Design the lid of a 2.25 L centrifuge cup, 1,200 a year. Heights are from the rim. The mouth is oval, 177.8 x 137.2 mm, both long sides dented to 50 mm from the centre. The rim is 4.5 mm wide. A silicone ring stretched on the lid seals with the lid's seat 3.6 mm above the rim.

Two sprung 2.4 mm wires cross the lid, 20 mm either side of centre, arched at 300 mm radius, their undersides 30.6 mm up at the middle. A handle wire passes 37 mm up. Users fill and pour through a D-shaped opening with a silicone plug: stem 28 x 50 mm and 4.5 mm long, flange 34 x 56 mm. A snap-in vent needs a 7 mm seat, 6 mm deep, over a 5 mm neck. At speed the lid bears down at 2,200 to 3,000 x g, and the plug with about 195 N. It is autoclaved at 121 °C.

Under its own weight at speed a flat lid would sag into the cup, so I make a dome of 254 mm radius, 2.5 mm thick, with ribs 1.2 mm wide and 14 mm deep inside. It is moulded in PPSU, which stands the steam and stays clear.

A 2 mm flange carries the seal, and a skirt reaches 5 mm into the mouth with 1 mm of clearance to centre the lid. Grooves 0.6 mm deep keep the wires in place. Their floors are 30.9 mm up at the middle, so the wires are sprung by 0.3 mm and press the seal.

The spout is at one end, its rim sloped 27° toward the pouring side, and a trough round it keeps drips off the lid. Below the plug, a step 3 mm wide and a cross of 1.8 mm ribs bear its push at speed while liquid still passes. The vent snaps into a boss at the crown.

The part in CadQuery (millimetres):

```python
"""Cover. Z = 0 lies 43.2 mm below the cup's rim (RIM_Z); the spout is toward +X."""

from math import atan2, cos, degrees, radians, sin, sqrt, tan
import cadquery as cq

MOUTH_L, MOUTH_W, END_R = 177.8, 137.2, 64
DENT_Y, DENT_HALF, DENT_ANGLE, DENT_ROOT, DENT_BLEND = 50, 22, 48, 10, 16
CUP_H = 157.7
CUP_FLOOR = -114.5
RIM_Z = CUP_FLOOR + CUP_H
LIP = 4.5
GASKET_GAP = 3.6
SEAT_Z = RIM_Z + GASKET_GAP
COVER_WALL, FLANGE_H, DOME_R, DOME_TOP, SHOULDER_R, SHOULDER_LEAN = 2.5, 2, 254, 75.5, 18, 8
CORNER_R = COVER_WALL / 2  # inside, where the dents meet the dome
FLANGE_CHAMFER = 0.9  # keeps the flange clear of the rotor as the cup swings
SKIRT_GAP, SKIRT_T, SKIRT_Z = 1, 2.2, RIM_Z - 5
RIB_T, RIB_H, RIB_X, RIB_END_X, RIB_Y = 1.2, 14, 38, -55, 20
SPOUT_BACK, SPOUT_L, SPOUT_W, SPOUT_R, SPOUT_CORNER, SPOUT_WALL = 52, 34, 56, 23, 9, 3
SPOUT_X, SPOUT_Z, SPOUT_SLOPE, NECK_Z, NECK_T = SPOUT_BACK + SPOUT_L / 2, 61.7, 27, SEAT_Z - 1.5, 1.5
TROUGH_X, TROUGH_R, TROUGH_W, TROUGH_Z, TROUGH_SLOPE = 58, 31, 14, 58, 22
VENT_D = 7
VENT_L = 6
VENT_TAPER = 0.2
VENT_BOSS = 11
VENT_NECK = 5
VENT_NECK_L = 2
PLUG_L = 4.5
STEP_DEPTH, STEP_W, STEP_T, CROSS_T = PLUG_L + 0.3, 3, 2, 1.8  # a step and a cross of ribs in the spout bear the plug at speed
CLIP_X = 20
GROOVE_DEPTH, GROOVE_FLOOR = 0.6, 1.4
DOME_CENTRE = DOME_TOP - DOME_R
GROOVE_R = sqrt(DOME_R**2 - CLIP_X**2) - GROOVE_DEPTH

# the mouth's end arcs centre on (+-END_X, 0), its side arcs on (0, -+SIDE_Y)
END_X, SIDE_RISE = MOUTH_L / 2 - END_R, MOUTH_W / 2 - END_R
SIDE_Y = (END_X**2 - SIDE_RISE**2) / (2 * SIDE_RISE)
SIDE_R = SIDE_Y + MOUTH_W / 2
JOINT_ANGLE = degrees(atan2(SIDE_Y, END_X))


def slope(angle):
    return tan(radians(angle))


def around(x, y, radius, angle):
    """The point at an angle on a circle."""
    return x + radius * cos(radians(angle)), y + radius * sin(radians(angle))


def drafted(outline, grow, z0, z1, angle=0):
    """The outline at z0, drawn to z1 and narrowing by the angle."""
    base = outline(z0, grow)
    if not angle:
        return cq.Workplane(obj=cq.Solid.extrudeLinear(base, [], cq.Vector(0, 0, z1 - z0)))
    end = outline(z1, grow - abs(z1 - z0) * slope(angle))
    return cq.Workplane(obj=cq.Solid.makeLoft([base, end], True))


def over(z, tilt, height=0):
    """The space over a plane that leans toward +X at the spout."""
    return (
        cq.Workplane("XY", origin=(SPOUT_X, 0, z))
        .transformed(rotate=(0, tilt, 0))
        .workplane(offset=height)
        .rect(400, 400)
        .extrude(200)
    )


def oval(z, grow=0):
    """The mouth without its dents: four arcs."""
    x, y = around(END_X, 0, END_R + grow, JOINT_ANGLE)
    return (
        cq.Workplane("XY", origin=(0, 0, z))
        .moveTo(x, -y)
        .threePointArc((MOUTH_L / 2 + grow, 0), (x, y))
        .threePointArc((0, MOUTH_W / 2 + grow), (-x, y))
        .threePointArc((-MOUTH_L / 2 - grow, 0), (-x, -y))
        .threePointArc((0, -MOUTH_W / 2 - grow), (x, -y))
        .close()
        .val()
    )


def dented(z, grow=0):
    """The mouth with its two dents."""
    dx, dy = cos(radians(DENT_ANGLE)), sin(radians(DENT_ANGLE))

    # centre of the blend between the dent's wall and the side arc
    x, y = DENT_HALF + DENT_BLEND * dy, DENT_Y - DENT_BLEND * dx + SIDE_Y
    along = x * dx + y * dy
    t = sqrt(along**2 - x**2 - y**2 + (SIDE_R - DENT_BLEND) ** 2) - along
    blend = (x + t * dx, y + t * dy - SIDE_Y, DENT_BLEND + grow)
    blend_angle = degrees(atan2(y + t * dy, x + t * dx))

    root = (DENT_HALF - DENT_ROOT * slope(DENT_ANGLE / 2), DENT_Y + DENT_ROOT, DENT_ROOT - grow)
    side = (0, -SIDE_Y, SIDE_R + grow)

    # corners, with the middle of an arc or None for a line between them
    half = [
        around(*side, JOINT_ANGLE),
        around(*side, (JOINT_ANGLE + blend_angle) / 2),
        around(*side, blend_angle),
        around(*blend, (blend_angle + DENT_ANGLE + 90) / 2),
        around(*blend, DENT_ANGLE + 90),
        None,
        around(*root, DENT_ANGLE - 90),
        around(*root, DENT_ANGLE / 2 - 90),
        around(*root, -90),
    ]
    path = half + [None] + [p and (-p[0], p[1]) for p in reversed(half)]

    shape = cq.Workplane("XY", origin=(0, 0, z)).moveTo(*half[0])
    for s in (1, -1):
        for via, end in zip(path[1::2], path[2::2]):
            end = (s * end[0], s * end[1])
            if via:
                shape = shape.threePointArc((s * via[0], s * via[1]), end)
            else:
                shape = shape.lineTo(*end)
        shape = shape.threePointArc((-s * (MOUTH_L / 2 + grow), 0), (-s * half[0][0], -s * half[0][1]))
    return shape.close().val()


def dee(z, grow=0):
    """The outline of the spout."""
    back, front, side = SPOUT_BACK - grow, SPOUT_BACK + SPOUT_L + grow, SPOUT_W / 2 + grow
    r, corner = SPOUT_R + grow, SPOUT_CORNER + grow
    return (
        cq.Workplane("XY", origin=(0, 0, z))
        .moveTo(back + corner, -side)
        .lineTo(front - r, -side)
        .threePointArc(around(front - r, r - side, r, -45), (front, r - side))
        .lineTo(front, side - r)
        .threePointArc(around(front - r, side - r, r, 45), (front - r, side))
        .lineTo(back + corner, side)
        .threePointArc(around(back + corner, side - corner, corner, 135), (back, side - corner))
        .lineTo(back, corner - side)
        .threePointArc(around(back + corner, corner - side, corner, 225), (back + corner, -side))
        .close()
        .val()
    )


def bar(length, width, x=0, y=0):
    """The outline of a straight rib."""
    return lambda z, grow: (
        cq.Workplane("XY", origin=(x, y, z)).rect(length + 2 * grow, width + 2 * grow).val()
    )


def arc_slot(z, grow=0):
    """The outline of the drip trough."""
    w = TROUGH_W / 2 + grow
    outer, inner = TROUGH_R + w, TROUGH_R - w
    return (
        cq.Workplane("XY", origin=(TROUGH_X, 0, z))
        .moveTo(0, -outer)
        .threePointArc((outer, 0), (0, outer))
        .threePointArc((-w, TROUGH_R), (0, inner))
        .threePointArc((inner, 0), (0, -inner))
        .threePointArc((-w, -TROUGH_R), (0, -outer))
        .close()
        .val()
    )


def ball(radius):
    """A sphere about the dome's centre, with its poles to the sides."""
    return cq.Workplane("XZ", origin=(0, 0, DOME_CENTRE)).sphere(radius)


def hanging_cone(bottom_r, top_r, height, top):
    return cq.Solid.makeCone(bottom_r, top_r, height, cq.Vector(0, 0, top - height))


def dome(wall):
    base = SEAT_Z - 5
    return (
        drafted(oval, 2 - wall, base, DOME_TOP + 1, SHOULDER_LEAN)
        .intersect(ball(DOME_R - wall))
        .faces("%SPHERE")
        .edges()
        .fillet(SHOULDER_R - wall)
    )


def dented_dome(body, wall, radius):
    """The dome within the dented wall, rounded where the two meet."""
    shells = body.val().Shells() + wall.val().Shells()

    def on_both(edge):
        middle = edge.positionAt(0.5)
        point = cq.Vertex.makeVertex(*middle.toTuple())
        return middle.z > SEAT_Z and all(s.distance(point) < 0.001 for s in shells)

    return body.intersect(wall).edges().filter(on_both).fillet(radius)


def trough(wall):
    """The drip trough round the spout."""
    return drafted(arc_slot, wall, DOME_TOP, SKIRT_Z, 2).intersect(over(TROUGH_Z, TROUGH_SLOPE, -wall))


def cover_outside():
    crown = dented_dome(dome(0), drafted(dented, -0.3, SEAT_Z, DOME_TOP + 1, 2), CORNER_R + COVER_WALL)
    groove = (
        cq.Workplane("XZ", origin=(0, 0, DOME_CENTRE))
        .polyline([
            (CLIP_X - GROOVE_FLOOR / 2, GROOVE_R),
            (CLIP_X + GROOVE_FLOOR / 2, GROOVE_R),
            (CLIP_X + GROOVE_FLOOR / 2 + 2, GROOVE_R + 2),
            (CLIP_X - GROOVE_FLOOR / 2 - 2, GROOVE_R + 2),
        ])
        .close()
        .revolve(360, (0, 0, 0), (1, 0, 0))
    )
    flange = drafted(dented, LIP, SEAT_Z, SEAT_Z + FLANGE_H).faces(">Z").edges().chamfer(FLANGE_CHAMFER)
    above_rim = over(SPOUT_Z, SPOUT_SLOPE)
    return (
        crown
        .cut(trough(0))
        .cut(groove)
        .cut(groove.mirror("YZ"))
        .union(drafted(dee, 0.3, SEAT_Z, DOME_TOP, 1).cut(above_rim))
        .cut(drafted(dee, 0.3, SEAT_Z, DOME_TOP).intersect(above_rim))
        .union(flange)
        .union(drafted(dented, -SKIRT_GAP, SEAT_Z, SKIRT_Z, 1))
    )


def cover_room():
    """The inside, with its ribs, the spout's neck and the vent's boss."""
    inside = drafted(dented, -SKIRT_GAP - SKIRT_T, SKIRT_Z, DOME_TOP, 1)
    crown = dented_dome(dome(COVER_WALL).union(drafted(oval, 0, SKIRT_Z, SEAT_Z)), inside, CORNER_R)

    grid = [bar(RIB_T, MOUTH_W, x) for x in (-RIB_X, 0, RIB_X)]
    grid.append(bar(RIB_T, 2 * RIB_Y, RIB_END_X))
    for x in (-1, 1):
        for y in (-1, 1):
            grid.append(bar(MOUTH_L / 2 - RIB_X, RIB_T, x * (RIB_X + MOUTH_L / 2) / 2, y * RIB_Y))
    ribs = drafted(bar(MOUTH_L, RIB_T), 0, SEAT_Z, DOME_TOP, -0.5)
    for outline in grid:
        ribs = ribs.union(drafted(outline, 0, SEAT_Z, DOME_TOP, -0.5))
    ribs = ribs.cut(ball(DOME_R - COVER_WALL - RIB_H))

    step = drafted(dee, NECK_T - SPOUT_WALL, NECK_Z, DOME_TOP, -1).intersect(
        over(SPOUT_Z, SPOUT_SLOPE, -STEP_DEPTH - STEP_T)
    )
    return (
        crown
        .cut(trough(COVER_WALL))
        .cut(step)
        .cut(drafted(dee, NECK_T - SPOUT_WALL - STEP_W, NECK_Z, DOME_TOP, -1))
        .cut(hanging_cone(VENT_BOSS / 2, VENT_BOSS / 2 + 0.3, COVER_WALL + RIB_H + 0.5, DOME_TOP))
        .cut(ribs)
        .union(hanging_cone(VENT_D / 2 - VENT_TAPER, VENT_D / 2 - 2 * VENT_TAPER, RIB_H, DOME_TOP - VENT_L - VENT_NECK_L))
    )


def cover_holes():
    cross = drafted(bar(SPOUT_L, CROSS_T, SPOUT_X), 0, NECK_Z, DOME_TOP, 0.5).union(
        drafted(bar(CROSS_T, SPOUT_W, SPOUT_X), 0, NECK_Z, DOME_TOP, 0.5)
    )
    seat = drafted(dee, -SPOUT_WALL, DOME_TOP, NECK_Z, 1).intersect(over(SPOUT_Z, SPOUT_SLOPE, -STEP_DEPTH))
    vent_neck = cq.Workplane("XY", origin=(0, 0, DOME_TOP)).circle(VENT_NECK / 2).extrude(-VENT_L - VENT_NECK_L)
    return (
        drafted(dee, -SPOUT_WALL - STEP_W, DOME_TOP, NECK_Z, 1)
        .cut(cross)
        .union(seat)
        .union(hanging_cone(VENT_D / 2 - VENT_TAPER, VENT_D / 2, VENT_L, DOME_TOP))
        .union(vent_neck)
    )


result = cover_outside().cut(cover_room()).cut(cover_holes())
```
